To let a helium leak detector be connected within reach of a pumping station's open side, a line must lead from an upright vacuum spool to a KF25 flange whose face lies 322 mm from the spool's axis. The spool is stainless tube, 41 mm outside and 37 mm inside; the flange takes the line's end 12 mm behind its face, and the openings in both are bored to suit and welded. The detector's hose may pull sideways on the flange with 50 N. One is needed per station, 30 a year.

A straight sawn tube is enough. I choose 25.4 mm with a 1.6 mm wall: it fits into the back of a KF25 flange, whose own neck is 28 mm, and leaves a bore of 22.2 mm. A pull of 50 N at the flange gives about 15 N m at the spool's wall and a stress of about 23 MPa.

The length is what saves work. The pipe starts 13 mm from the spool's axis. At its sides the spool's inner wall lies 13.4 mm from the axis, so even there the square end is just inside, and in the middle it projects by 5.5 mm. The opening is filled all round, and the end needs no curved cut. At the other end it stops at 310 mm, in the flange's socket, which makes it 297 mm long.

It is 304, to weld to its neighbours.

The model, in OpenSCAD:

```openscad
// Leak test pipe.

$fn = 96;

TEST_PIPE = 25.4;
TEST_PIPE_WALL = 1.6;
TEST_REACH = 322;
eps = 0.01;

module ring(outside, inside, z0, z1) {
    translate([0, 0, z0])
        difference() {
            cylinder(d = outside, h = z1 - z0);
            translate([0, 0, -eps])
                cylinder(d = inside, h = z1 - z0 + 2 * eps);
        }
}

ring(TEST_PIPE, TEST_PIPE - 2 * TEST_PIPE_WALL, 13, TEST_REACH - 12);
```
